This trim closes the front of a delivery robot's base between a laser scanner's slot and the top shell. Datum: floor under the drive axle's middle, y rearward.
- Keep the slot open from z = 169 to 182.
- The top shell's lower edge lies 0.4 mm above a line through (y -257, z 193), (-215, 209), (-160, 231) and (-85, 241). Behind its 1.5 mm lip is a pocket that reaches 3.4 mm above that line. Spills from above must run off outside.
- The outside continues the top shell's surface, from the nose at y = -258 to x = ±252 at the sides, where the rear skirt begins at y = -85.
- The steel deck's top is at z = 188, with M4 threads at (±80, -240) and (±190, -208).
- Steel stays hang from the deck's underside below the ends, up to z = 184, outer faces at x = ±247, from y = -121 rearward.
- It carries only knocks and wiping. Quantity: 3,000 a year.

The band is about 10 mm high at the nose and 57 mm at the sides, and it follows a double-curved surface. That makes it an injection moulding, in dark grey ABS about 3.3 mm thick.

A tongue 3 mm high rises behind the top shell's lip with 0.15 mm of play, so water leaving the lip falls outside the joint.

The mould opens along the robot, with a slide outside each wing. The lugs on the deck point the same way, and their 4.5 mm screw slots are open to the rear, so they need no slides of their own. The two front screws share one lug 196 mm wide, which also stiffens the low nose; the outer two have lugs 36 mm wide. All lugs' tips stand 0.2 mm off the deck until they are screwed down.

From y = -126 rearward the wings' inner faces are trimmed where they would come further in than x = ±247.8, with 0.6° of draft. This lets the core draw. The stays need no relief: their tops are level with the wings' lower edge, at z = 184, but the wings' inner faces there lie over 1 mm farther out.

The model, in build123d:

```python
"""Brow. The band over the scanner's slot, screwed to the deck. The pillars' flares run out in it."""

import functools
import math
from build123d import *

WALL = 3  # moulded shells
DRAFT = 1
SEAM = 0.4  # gap between two shells
FAR = 700  # cutters reach this far
CLEAR = {3: 3.4, 4: 4.5, 5: 5.5, 6: 6.6, 8: 9}  # ISO 273 clearance holes
WAIST_Y = -85  # the widest place, where the skirts part
FRONT_PLAN = [(1, 0), (0.993, 0.4), (0.985, 0.76), (0.81, 0.98), (0.43, 1), (0, 1)]  # Bezier poles of a quarter of the plan
REAR_PLAN = [(1, 0), (0.988, 0.49), (0.93, 0.83), (0.81, 1), (0.59, 1), (0, 1)]
BASE_ROWS = [  # half width, front y, rear y, height at the front, height at the rear
    (241, -248, 250, 28, 28), (247, -253.5, 257, 55, 54), (251, -257.5, 261.5, 88, 83), (253.3, -260, 264, 123, 112), (253.8, -260.6, 264.6, 157, 140),
    (253.4, -258.5, 264.3, 186, 162), (252.9, -252, 263.9, 209, 178), (252.4, -239, 263.5, 230, 192), (251.9, -221, 262.7, 247, 204),
    (250, -205, 260.5, 257, 214), (245, -191, 255, 263, 221.5), (235, -176, 244, 266, 226.5), (221, -158, 227, 265.3, 229.2)]
SEAM_LINE = [(-290, 184), (-257, 193), (-215, 209), (-160, 231), (WAIST_Y, 241), (-30, 235), (35, 216), (100, 193), (180, 169), (260, 156), (290, 153)]  # y, z
SKIRT_Z = 34  # lower edge at the waist; it rises toward both ends
LAP, LIP, LAP_PLAY = 3, 1.5, 0.15  # brow and rear skirt reach up behind the top shell's lip, so spills run off outside
LUG_W = 36
LUG_EDGE = 8
BROW_SCREWS, BROW_LUG_T, BROW_RELIEF = [(80, -240), (190, -208)], 2.2, 247.8  # screws on the deck; x of the wings' inner faces
LUG_PLAY = 0.2
SLOT_Z, SLOT_H, SLOT_END = 176, 14, -126
FLARE_ROWS = [  # where a pillar sweeps into the deck: middle y; x, z of the outer and the inner flank; x, y, z of the front and the rear tip; fullness
    (-106, 250, 330, 216, 330, 228, -157.4, 338.1, 228, -54.6, 321.9, 1),
    (-107, 250.3, 312, 215.4, 314, 228, -161, 318, 228, -52, 305, 1),
    (-110, 250.6, 294, 213.8, 298, 224, -166, 298, 228, -45, 288, 0.95),
    (-114, 250.9, 276, 209.5, 283, 217, -174, 281, 227, -31, 272, 0.85),
    (-118, 251.2, 258, 201.5, 270.5, 208, -186, 266, 225, -2, 259, 0.7),
    (-121, 251.5, 240, 188.5, 263, 197, -202, 251, 221, 45, 248, 0.54),
    (-122, 251.6, 222, 170, 256, 186, -216, 232, 214, 95, 236, 0.44),
    (-120, 250.6, 204, 160, 230, 177, -222, 208, 208, 120, 212, 0.4),
    (-116, 249, 186, 156, 186, 170, -224, 186, 206, 126, 186, 0.35)]
TOP_WALL = 3.3
LEAN = 9
MAST_Y, MAST_Z = -106, 330
MAST = Pos(0, MAST_Y, MAST_Z) * Rot(-LEAN, 0, 0)
PILLAR_IN, PILLAR_PART, PILLAR_OUT = 216, 228, 250  # x of the inner face, the covers' seam and the outer face
PILLAR_DEPTH = 104
DECK_Z, DECK_T = 184, 4
DECK_TOP = DECK_Z + DECK_T


def tan(degrees):
    return math.tan(math.radians(degrees))


def both_sides(corners):
    """Corners on the left, then their mirror images on the right."""
    return [*corners, *[(-c[0], *c[1:]) for c in corners[::-1]]]


def outline(corners):
    """A flat face from corners (x, y) or (x, y, radius)."""
    arcs = []
    for before, corner, after in zip([corners[-1], *corners], corners, [*corners[1:], corners[0]]):
        at, r = Vector(corner[:2]), corner[2] if len(corner) > 2 else 0
        a, b = (Vector(before[:2]) - at).normalized(), (Vector(after[:2]) - at).normalized()
        half = math.radians(a.get_angle(b)) / 2
        arcs.append((at + a * r / math.tan(half), at + (a + b).normalized() * (r / math.sin(half) - r), at + b * r / math.tan(half)) if r else (at,))
    edges = [Edge.make_three_point_arc(*arc) for arc in arcs if len(arc) == 3]
    face = Face(Wire(edges + [Edge.make_line(p[-1], q[0]) for p, q in zip(arcs, arcs[1:] + arcs[:1])]))
    return face if face.normal_at().Z > 0 else -face


def drafted(plane, width, height, r, depth, draft=DRAFT):
    """A rounded rectangle that grows by its draft along the plane's normal."""
    def section(z):
        more = z * tan(draft)
        return plane.offset(z) * outline(both_sides([(width / 2 + more, s * (height / 2 + more), r + more) for s in (-1, 1)])).outer_wire()
    return Solid.make_loft([section(0), section(depth)], ruled=True)


def across(edges):
    """A side profile, given at x = -FAR, drawn right across the robot."""
    return Solid.extrude(Face(Wire(edges)), (2 * FAR, 0, 0))


def side_lines(points):
    return [Edge.make_line((-FAR, *a), (-FAR, *b)) for a, b in zip(points, points[1:])]


def wedge(points):
    return across(side_lines([*points, points[0]]))


def faired(rows):
    """Twice as many rows, on a smooth curve that they guide."""
    fine = [rows[0]]
    for a, b, c in zip(rows, rows[1:], rows[2:]):
        fine += [[(p + q) / 2 for p, q in zip(a, b)], [(p + 6 * q + r) / 8 for p, q, r in zip(a, b, c)]]
    return fine + [[p + (q - p) * f for p, q in zip(*rows[-2:])] for f in (0.5, 0.75, 0.9, 1)]


def inward(profile, wall):
    """A rising profile of (distance out, height), moved into the material by wall."""
    moved = []
    for k, (out, z) in enumerate(profile):
        (out0, z0), (out1, z1) = profile[max(k - 1, 0)], profile[min(k + 1, len(profile) - 1)]
        run = math.hypot(out1 - out0, z1 - z0)
        moved.append((out - wall * (z1 - z0) / run, z + wall * (out1 - out0) / run))
    return moved


def plan(half, front, rear, z_front, z_rear):
    """The base's outline, in a plane that may slope from front to rear."""
    def pole(side, u, y):
        return side * half * u, y, z_front + (z_rear - z_front) * (y - front) / (rear - front)
    quarters = ((1, FRONT_PLAN, front, 1), (-1, FRONT_PLAN, front, -1), (-1, REAR_PLAN, rear, 1), (1, REAR_PLAN, rear, -1))
    return Wire([Edge.make_bezier(*[pole(side, u, WAIST_Y + (end - WAIST_Y) * v) for u, v in poles[::way]]) for side, poles, end, way in quarters])


@functools.cache
def base_body(wall=0):
    """The base's skin, or what lies deeper than wall under it."""
    rows = faired(BASE_ROWS)
    sides = inward([(r[0], (2 * r[3] + r[4]) / 3) for r in rows], wall)
    fronts = inward([(-r[1], r[3]) for r in rows], wall)
    rears = inward([(r[2], r[4]) for r in rows], wall)
    return Solid.make_loft([plan(s[0], -f[0], r[0], f[1], r[1]) for s, f, r in zip(sides, fronts, rears)])


def quarter(flank, tip, full=1, way=1):
    """A quarter of a pillar's section, from the middle of a flank to an edge; it leaves both with draft."""
    near, corner, flat = 0.3 + 0.45 * full, 0.72 + 0.25 * full, full**12
    poles = [(1, 0, 0), (1 - 0.04 * near * full, near, 0.15), (corner, corner, 0.6), (near, 1 - 0.008 * near, 0.95), (0, 1, 1)]
    return Edge.make_bezier(*[(tip[0] + (flank[0] - tip[0]) * u, flank[1] + (tip[1] - flank[1]) * v, flank[2] + (tip[2] - flank[2]) * (w + (v - w) * flat))
                              for u, v, w in poles[::way]])


def oval(outer, front, inner, rear, full=1):
    return Wire([quarter(outer, front, full), quarter(inner, front, full, -1), quarter(inner, rear, full), quarter(outer, rear, full, -1)])


def pillar_section(z, wall=0):
    edge = PILLAR_DEPTH / 2 - wall
    return oval((PILLAR_OUT - wall, 0, z), (PILLAR_PART, -edge, z), (PILLAR_IN + wall, 0, z), (PILLAR_PART, edge, z))


@functools.cache
def flare_body(wall=0):
    rows = [FLARE_ROWS[-1], *faired(FLARE_ROWS)[-4:0:-1]]
    inners = inward([(-r[3], r[4]) for r in rows], wall)
    fronts = inward([(-r[6], r[7]) for r in rows], wall)
    rears = inward([(r[9], r[10]) for r in rows], wall)
    sections = []
    for k, ((y, x, z, _, _, front_x, _, _, rear_x, _, _, full), i, f, r) in enumerate(zip(rows, inners, fronts, rears)):
        zi, zf, zr = (i[1], f[1], r[1]) if k else (z, z, z)
        sections.append(oval((x - wall, y, z), (front_x, -f[0], zf), (-i[0], y, zi), (rear_x, r[0], zr), full))
    return Solid.make_loft([*sections, MAST * pillar_section(0, wall)])


@functools.cache
def deck_body(wall=0, more=0):
    """The base with both flares, whose wall may be thicker by more."""
    flare = flare_body(wall + more)
    return base_body(wall).fuse(flare, flare.mirror(Plane.YZ))


def seam_edge(lift=0):
    return Edge.make_spline([Vector(-FAR, y, z + lift) for y, z in SEAM_LINE])


def under_seam(lift=0):
    """All that lies below the wavy line between skirts and top shell."""
    first, last = ((y, z + lift) for y, z in (SEAM_LINE[0], SEAM_LINE[-1]))
    return across([seam_edge(lift), *side_lines([last, (FAR, last[1]), (FAR, -FAR), (-FAR, -FAR), (-FAR, first[1]), first])])


def skirt_side(way):
    """What belongs to the front (-1) or rear (1) skirt, seen from the side."""
    split, end = WAIST_Y + way * SEAM / 2, WAIST_Y + way * 400
    return wedge([(split, SKIRT_Z), (end, SKIRT_Z + 400 * tan(0.6)), (end, 300), (split, 300)])


def screw_slots(screws, z):
    """Slots round these screws, which open toward the waist."""
    slots = []
    for x, y in both_sides(screws):
        way, r = math.copysign(1, y), CLEAR[4] / 2
        slots.append(Solid.extrude(Pos(x, y, z - 8) * outline(both_sides([(r, way * r, r - 0.2), (r + 0.5, -way * (LUG_EDGE + 1))])), (0, 0, 16)))
    return slots


def beside_slot(way):
    """All that lies above (1) or below (-1) the scanner's slot, which parts the brow from the front skirt."""
    nose = SLOT_END - 180
    edge = [(y, SLOT_Z + way * SLOT_H / 2 - ((SLOT_END + nose) / 2 - y) * tan(0.6)) for y in (nose, 0)]
    return wedge([*edge, (0, way * FAR), (nose, way * FAR)])


(middle, front), (corner, rear) = BROW_SCREWS
lugs = [(0, front, 2 * middle + LUG_W), *both_sides([(corner, rear, LUG_W)])]
with BuildPart() as brow:
    add(deck_body() & skirt_side(-1) & under_seam())
    add(deck_body(LIP + LAP_PLAY) & skirt_side(-1) & under_seam(LAP))
    add(beside_slot(1), mode=Mode.INTERSECT)
    add(deck_body(TOP_WALL, 0.5), mode=Mode.SUBTRACT)
    add(drafted(Plane((0, SLOT_END, MAST_Z), (1, 0, 0), (0, 1, 0)), 2 * BROW_RELIEF, MAST_Z, 1, 50, 0.6), mode=Mode.SUBTRACT)
    for x, y, width in lugs:
        add(drafted(Plane((x, y + LUG_EDGE, DECK_TOP + BROW_LUG_T / 2 + LUG_PLAY), (1, 0, 0), (0, -1, 0)), width, BROW_LUG_T, 0.5, 60, 0.5) & base_body(WALL - 1))
    add(screw_slots(BROW_SCREWS, DECK_TOP), mode=Mode.SUBTRACT)

result = brow.part
```
